Form the main insulation of a 15 kV elbow, bonded between live and earthed parts. Axes cross at the origin: cable towards −x, bushing towards +y. Sizes are diameters in mm.

- Earthed shell: 46.6 at y −22.5 to 58 at y 97, where its outside is 63; cable leg 41, narrowing from x −111 to 15 at x −150.
- Live insert: 32 at y −15.5, 38 at y 21, 40 at y 44; cable arm 24, to x −92.
- Test electrode at x −63: plate 22, from y −19.2 to −20.8; stud 16, leaving through a 26 well floored at y −22.4.
- Cable insulation: 15.9 to 18.7.
- Bushing: taper 42.5 at y 107, 3.5° a side; shoulder 66 from there outwards.

Width limit 80. It must take 34 kV for a minute and 95 kV impulse, under water. 200,000 a year.

Any void between live insert and earthed shell would break down, so this piece is insulating EPDM injected into the space between them and cured there. It bonds to both.

Between insert and shell the rubber is thinnest at y = 21, with 6.4 mm: 34 kV gives a mean of 5.3 kV/mm.

Where it meets other parts unbonded, it seals by stretch. The socket is 41 mm at the mouth, 1.5 mm under the bushing's taper, and follows the same 3.5°. The cable bore is 15 mm, so the thinnest cable still opens it by 0.9 mm. Polished cores form both, which keeps parting lines off the sealing faces.

Beyond the shell the rubber flares to a cuff 72 mm across. Its 65 mm bore grips the 66 mm shoulder over about 11 mm, and a lead-in at the lip helps it on.

The model, in FreeCAD:

```python
"""Insulation."""

import FreeCAD as App
import Part
from FreeCAD import Vector
from math import radians, sin, tan

WALL, END_WALL, SHIELD_R = 2.5, 6.5, 20.5  # SHIELD_R is the straight bore of the cable leg
HEAD_Y, HEAD_R, JACKET_Y, JACKET_R = -29, 25.5, 97, 31.5
CONE_X = -111
CROTCH_R = 2
BOSS_X = -63
STRESS_X, SCREEN_X = -150, -166  # foot of the stress cone and edge of the cable's screen: the bore is tight between them
STRESS_NOSE, STRESS_RISE = 3, 3  # the earthed cone curves off the cable on this radius, and rises so far before it straightens
BUSHING_L, BUSHING_D, BUSHING_TAPER, BUSHING_SHOULDER = 86, 42.5, 3.5, 66  # BUSHING_D is at the taper's foot
BEAD_D, BEAD_L, GROOVE_D, GROOVE_W = 33.5, 4.5, 29, 6.5  # its nose
TAPER_SQUEEZE, LATCH_SQUEEZE = 0.75, 0.5  # a side: on the taper, and on nose and shoulder
FLARE_Y, FLARE_R, CUFF_Y, CUFF_R = 104, 34, 119, 36
SHOULDER_Y = 107
FLOOR_Y, MOUTH_R, SKIRT_R = SHOULDER_Y - BUSHING_L, BUSHING_D / 2 - TAPER_SQUEEZE, BUSHING_SHOULDER / 2 - LATCH_SQUEEZE
CABLE_R = 7.5  # stretches over the lug, and over cable insulation of 15.9 to 18.7
INSERT_R, INSERT_X, INSERT_BACK, INSERT_HEAD, INSERT_Y, INSERT_RIM = 12, -92, -15.5, 16, 44, 20
RING_LAND, PROBE_PLAY = 3, 0.5  # crest of the locking ring, and room round the probe
CAP_CATCH = 0.7
WELL_R = 13
WELL_Y = -22.4
WELL_BLEND = 1.2
PLATE_R, PLATE_Y, PLATE_T, PLATE_EDGE = 11, -19.2, 1.6, 0.75
STUD_R, STUD_Y, BARB_R, BARB_Y, BARB_LAND = 8, -26, 9, -24.8, 0.3
LUG_END = 9
LUG_NOSE = 2.5
SEAT_Y = 4.75
PROBE_R = 6.35
THREAD_D = 9.525
STUD_L = 12.5
PILOT_L = 4.5
PILOT_Y = SEAT_Y - STUD_L - PILOT_L

X_AXIS, Y_AXIS = Vector(1, 0, 0), Vector(0, 1, 0)


def rounded(before, corner, after, radius):
    """Start, middle and end of the arc that rounds a corner."""
    back = (before - corner).normalize()
    ahead = (after - corner).normalize()
    half_angle = back.getAngle(ahead) / 2
    inward = (back + ahead).normalize()
    reach = radius / tan(half_angle)
    return corner + back * reach, corner + inward * (radius / sin(half_angle) - radius), corner + ahead * reach


def spun(axis, *rows):
    """A half section turned about X or Y. Rows are (along, radius), or (along, radius, corner radius)."""
    corners = [Vector(row[0], row[1], 0) if axis == X_AXIS else Vector(row[1], row[0], 0) for row in rows]
    stops = []
    for i, row in enumerate(rows):
        if len(row) == 3:
            stops.append(rounded(corners[i - 1], corners[i], corners[(i + 1) % len(corners)], row[2]))
        else:
            stops.append((corners[i],))
    edges = []
    for i, stop in enumerate(stops):
        edges.append(Part.LineSegment(stops[i - 1][-1], stop[0]).toShape())
        if len(stop) == 3:
            edges.append(Part.Arc(*stop).toShape())
    return Part.Face(Part.Wire(edges)).revolve(Vector(0, 0, 0), axis, 360)


def blended(trunk, branch, blend):
    """Two bodies, blended where they meet."""
    body = trunk.fuse(branch)
    # the bodies' own edges here are lines and circles, the seam between them is neither
    seam = [e for e in body.Edges
            if not isinstance(e.Curve, (Part.Line, Part.Circle)) and branch.BoundBox.isInside(e.CenterOfMass)]
    return body.makeFillet(blend, seam)


def socket_r(y):
    return MOUTH_R - (SHOULDER_Y - y) * tan(radians(BUSHING_TAPER))


def head_room():
    return spun(Y_AXIS, (HEAD_Y, 0), (HEAD_Y, HEAD_R - WALL), (JACKET_Y, JACKET_R - WALL), (JACKET_Y, 0))


def cable_leg():
    """What the insulation fills inside the cable entrance and the cable leg."""
    x, r = STRESS_X + STRESS_NOSE / 2, CABLE_R + 0.2
    return spun(X_AXIS, (STRESS_X, 0), (STRESS_X, CABLE_R), (x, r, STRESS_NOSE), (x + STRESS_RISE, r + STRESS_RISE, 8),
                (CONE_X, SHIELD_R, 20), (0, SHIELD_R), (0, 0))


def jacket_room():
    """What the insulation fills inside the jacket, up to the floor of the test well."""
    legs = blended(head_room(), cable_leg(), CROTCH_R + WALL)
    well = spun(Y_AXIS, (0, 0), (0, WELL_R), (WELL_Y, WELL_R), (WELL_Y, 0)).translated(Vector(BOSS_X, 0, 0))
    room = blended(legs, well, WELL_BLEND)
    end_wall = Part.makeBox(100, 10, 100, Vector(-50, HEAD_Y + END_WALL - 10, -50))
    return room.cut(end_wall)


def insert_body():
    return blended(spun(Y_AXIS, (INSERT_BACK, 0), (INSERT_BACK, INSERT_HEAD, 4), (FLOOR_Y, INSERT_RIM - 1), (INSERT_Y, INSERT_RIM, 2.5), (INSERT_Y, 0)),
                   spun(X_AXIS, (0, 0), (0, INSERT_R), (INSERT_X, INSERT_R, 4), (INSERT_X, 0)), CROTCH_R)


def bushing_room():
    """Pocket for the pilot, probe passage, locking ring with its square holding flank, taper and cuff."""
    bottom, pocket, passage = PILOT_Y - PROBE_PLAY, THREAD_D / 2 + PROBE_PLAY, PROBE_R + PROBE_PLAY
    bead, ring, flank = BEAD_D / 2 - LATCH_SQUEEZE, GROOVE_D / 2 - LATCH_SQUEEZE, FLOOR_Y + BEAD_L
    return spun(Y_AXIS, (bottom, 0), (bottom, pocket, 1), (0, pocket), (0, passage), (FLOOR_Y, passage, 1),
                (FLOOR_Y, bead, 1.5), (flank, bead, 1), (flank, ring, 1), (flank + RING_LAND, ring, 2), (flank + GROOVE_W, socket_r(flank + GROOVE_W)),
                (SHOULDER_Y, MOUTH_R, 2), (SHOULDER_Y, SKIRT_R, 1.5), (CUFF_Y - 1.5, SKIRT_R), (CUFF_Y, SKIRT_R + 1), (CUFF_Y, 0))


def cable_room():
    return spun(X_AXIS, (LUG_END, 0), (LUG_END, CABLE_R, LUG_NOSE), (SCREEN_X, CABLE_R), (SCREEN_X, 0))


def make_insulation():
    cuff = spun(Y_AXIS, (JACKET_Y, 0), (JACKET_Y, JACKET_R), (FLARE_Y, FLARE_R), (FLARE_Y, CUFF_R, 1), (CUFF_Y, CUFF_R, 1), (CUFF_Y, 0))
    insulation = jacket_room().fuse(cuff)
    for room in (insert_body(), bushing_room(), cable_room(), electrode_body().translated(Vector(BOSS_X, 0, 0))):
        insulation = insulation.cut(room)
    return insulation


def electrode_body():
    under = PLATE_Y - PLATE_T
    return spun(Y_AXIS, (PLATE_Y, 0), (PLATE_Y, PLATE_R, PLATE_EDGE), (under, PLATE_R, PLATE_EDGE), (under, STUD_R),
                (BARB_Y, STUD_R), (BARB_Y, BARB_R), (BARB_Y - BARB_LAND, BARB_R), (STUD_Y, BARB_R - CAP_CATCH), (STUD_Y, 0))


result = make_insulation()
Part.show(result)
```
